Pulled back 5 mm by hand with up to 20 N, this outer sleeve of a duplex fibre connector, at most 13 mm wide, must lift two latch tails by 2.4 mm. From the plugs' front (datum), the tails sit 3.125 either side of the axis, 2.3 wide, with rounded toes at 27 and ends at 28.4, their undersides 2.9 from the axis and rising to 5.5 ahead of the toes, on either face; at rest they need clearance and must be kept from swinging sideways. It slides on a body 10.2 by 4.4 that starts at 21.65 and tapers from 30.4 to 4.9 round at 38.5, then over a 4.2 crimp to 43.1 and a 2.5 cable, carries a 1 by 8 upright pin at 23, closes in a 1.9 spring 1.9 below the axis from 23.5 to 37.1, and holds a flexible boot behind 46, where a snag pulls 19.4 N sideways; 1,000,000 a year.

Low friction matters most, so this is V-0 polyamide 6 with PTFE in it, moulded in one piece over a core that draws out of the front.

The sleeve is 12 by 7 mm, with 0.1 mm of play a side on the body, and flows into a round neck. A step inside meets the body's rear as the forward stop.

Lips on both faces rise to 5.3 mm from the axis, with slots 2.5 mm wide whose cheeks hold the tails. In each slot a 27-degree ramp does most of the lifting. Its foot is steeper, 38 degrees, which leaves 0.5 mm to the toe at rest, so a light snag doesn't start the release. A flat crest follows; there the tail stands clear of the slot.

A bridge between the lips grips the pin over 1.7 mm above and 1.0 below. The tail is a 3.8 mm spigot with a 4.5 mm bead, over which the boot snaps.

CAD program (CadQuery, mm):

```python
"""Release shell."""

import cadquery as cq
from math import radians, tan

PITCH = 6.25
LEVER_W = 2.3
PLAY = 0.1  # a side, between mouldings that slide
DRAFT, ROOT_R = 0.5, 0.3
ROCKER_UNDER = 5.5
TOE_Y = 27
TOE_Z = 2.9
BODY_W, BODY_H, BODY_R, BODY_FRONT, BODY_BACK = 10.2, 4.4, 0.9, 21.5, 38.5
BODY_SHOULDER_D = 10.7
BODY_SHOULDER = 30.4
BODY_BACK_D = 4.9
POST_L = 4.6
RETURN_D = 1.9
RETURN_FITTED = 13.6
RETURN_Z = -1.9
PIN_D = 1
PIN_L = 8
PIN_Y = 23
SHELL_W, SHELL_H, SHELL_R, SHELL_BACK, SHELL_BACK_D, SHELL_BLEND = 12, 7, 2, 46, 5.4, 1.5
FLANK = [(6.4, 30.6), (4.1, 36.2), (2.9, 41.5)]  # radius and y: a cone, then an arc into the neck
WINDOW_W, WINDOW_L, WINDOW_Y = 1.8, 3.4, 34.8
CAM_ANGLE = 27
CAM_FOOT = 2.8
CAM_KNEE, RELIEF_ANGLE = 3.9, 38  # below its knee the ramp falls clear of the toe, so that a sideways pull doesn't work the latch
LIP_TOP, LIP_LAND, LIP_W, POCKET_BACK = 5.3, 0.5, 5.2, 28.8  # cam lip and pocket of each latch tail
CRIMP_ROOM_D, SPIGOT_D, SPIGOT_BORE, SPIGOT_L, BEAD_D, BEAD_L, BEAD_LAND = 4.4, 3.8, 2.7, 3.2, 4.5, 1.5, 0.3
RETURN_FRONT = PIN_Y + PIN_D / 2
RETURN_BACK = RETURN_FRONT + RETURN_FITTED
POST_BACK = BODY_BACK + POST_L
SPIGOT_BACK = SHELL_BACK + SPIGOT_L


def across(y):
    """The plane across the connector at y; its normal points to the rear."""
    return cq.Plane(origin=(0, y, 0), xDir=(1, 0, 0), normal=(0, 1, 0))


def both_faces(half):
    """A side outline from its upper half."""
    return half + [(y, -z) for y, z in reversed(half)]


def slope(z, angle):
    """The point (y, z) on a slope that rises forward from the latch's toe."""
    return TOE_Y - (z - TOE_Z) / tan(radians(angle)), z


def make_body_form(grow=0):
    """The outside of the closed body; grown by the play, it is the room in the shell."""
    shoulder_r = BODY_SHOULDER_D / 2 + grow
    section = cq.Sketch().rect(BODY_W + 2 * grow, BODY_H + 2 * grow).vertices().fillet(BODY_R + grow)
    turned = (
        cq.Workplane("XY")
        .polyline([(0, BODY_FRONT), (shoulder_r, BODY_FRONT), (shoulder_r, BODY_SHOULDER),
                   (BODY_BACK_D / 2 + grow, BODY_BACK), (0, BODY_BACK)])
        .close()
        .revolve(360, (0, 0, 0), (0, 1, 0))
    )
    return (
        cq.Workplane(across(BODY_FRONT))
        .placeSketch(section)
        .extrude(BODY_BACK - BODY_FRONT, taper=DRAFT)
        .intersect(turned)
    )


def make_shell_room():
    """The inside of the release shell; its step meets the body's back as the forward stop."""
    neck = POST_BACK + 2 * PLAY
    bore = (
        cq.Workplane("XY")
        .polyline([(0, BODY_FRONT), (CRIMP_ROOM_D / 2 + (neck - BODY_FRONT) * tan(radians(DRAFT)), BODY_FRONT), (CRIMP_ROOM_D / 2, neck),
                   ((SPIGOT_BORE + PLAY) / 2, SHELL_BACK), (SPIGOT_BORE / 2, SPIGOT_BACK), (0, SPIGOT_BACK)])
        .close()
        .revolve(360, (0, 0, 0), (0, 1, 0))
    )
    # A groove closes the return spring's trough
    groove = (
        cq.Workplane("XZ", origin=(0, RETURN_BACK + PLAY, RETURN_Z))
        .circle((RETURN_D + PLAY) / 2)
        .extrude(RETURN_BACK + PLAY - BODY_FRONT, taper=-DRAFT)
    )
    return make_body_form(PLAY).union(bore).union(groove)


def spigot_outline():
    """The barbed tail of the shell, and the socket of the boot."""
    bead = SPIGOT_BACK - BEAD_L
    return [(SPIGOT_D / 2, SHELL_BACK), (SPIGOT_D / 2, bead), (BEAD_D / 2, bead), (BEAD_D / 2, bead + BEAD_LAND), (SPIGOT_D / 2 - PLAY, SPIGOT_BACK)]


shoulder, waist, neck = FLANK
crest, knee = slope(LIP_TOP, CAM_ANGLE), slope(CAM_KNEE, CAM_ANGLE)
foot = (knee[0] + (CAM_KNEE - CAM_FOOT) / tan(radians(RELIEF_ANGLE)), CAM_FOOT)

# A flat sleeve that flows into a round neck
sleeve = (
    cq.Workplane(across(BODY_FRONT))
    .rect(SHELL_W, SHELL_H)
    .extrude(SPIGOT_BACK - BODY_FRONT)
    .edges("|Y")
    .fillet(SHELL_R)
)
shell = (
    cq.Workplane("XY")
    .moveTo(0, BODY_FRONT)
    .lineTo(shoulder[0], BODY_FRONT)
    .lineTo(*shoulder)
    .lineTo(*waist)
    .tangentArcPoint(neck, relative=False)
    .polyline([(SHELL_BACK_D / 2, SHELL_BACK), *spigot_outline(), (0, SPIGOT_BACK)], includeCurrent=True)
    .close()
    .revolve(360, (0, 0, 0), (0, 1, 0))
    .intersect(sleeve)
    .edges("%BSPLINE")
    .fillet(SHELL_BLEND)
)

# Cam lips and pockets on both faces, so that the latches work either way up; the pockets' cheeks keep the housings from turning
lip_side = (
    cq.Workplane("YZ")
    .polyline(both_faces([(BODY_FRONT, PIN_L / 2), (crest[0] - LIP_LAND, LIP_TOP), crest, (POCKET_BACK, SHELL_H / 2)]))
    .close()
    .extrude(SHELL_W, both=True)
)
lips = (
    cq.Workplane(across(BODY_FRONT))
    .pushPoints([(-PITCH / 2, 0), (PITCH / 2, 0)])
    .ellipse(LIP_W / 2, ROCKER_UNDER)
    .extrude(POCKET_BACK - BODY_FRONT)
    .intersect(lip_side)
)
shell = shell.union(lips)

# A bridge between the lips takes the pin
bridge = cq.Workplane("XY", origin=(0, PIN_Y, 0)).box(PITCH, 2 * (PIN_Y - BODY_FRONT), PIN_L)
pin_hole = cq.Workplane("XY", origin=(0, PIN_Y, 0)).circle(PIN_D / 2).extrude(PIN_L, both=True)
shell = shell.union(bridge).cut(pin_hole)

pocket = (
    cq.Workplane("YZ")
    .polyline(both_faces([(POCKET_BACK, LIP_TOP), crest, knee, foot]))
    .close()
    .extrude(LEVER_W / 2 + PLAY, both=True)
)
for x in (-PITCH / 2, PITCH / 2):
    shell = shell.cut(pocket.translate((x, 0, 0)))

# The body shows through a window in the upper face
window = (
    cq.Workplane("XY", origin=(0, WINDOW_Y, 0))
    .rect(WINDOW_W, WINDOW_L)
    .extrude(SHELL_H)
    .edges("|Z")
    .fillet(ROOT_R)
)
shell = shell.cut(window).cut(make_shell_room())

result = shell
```
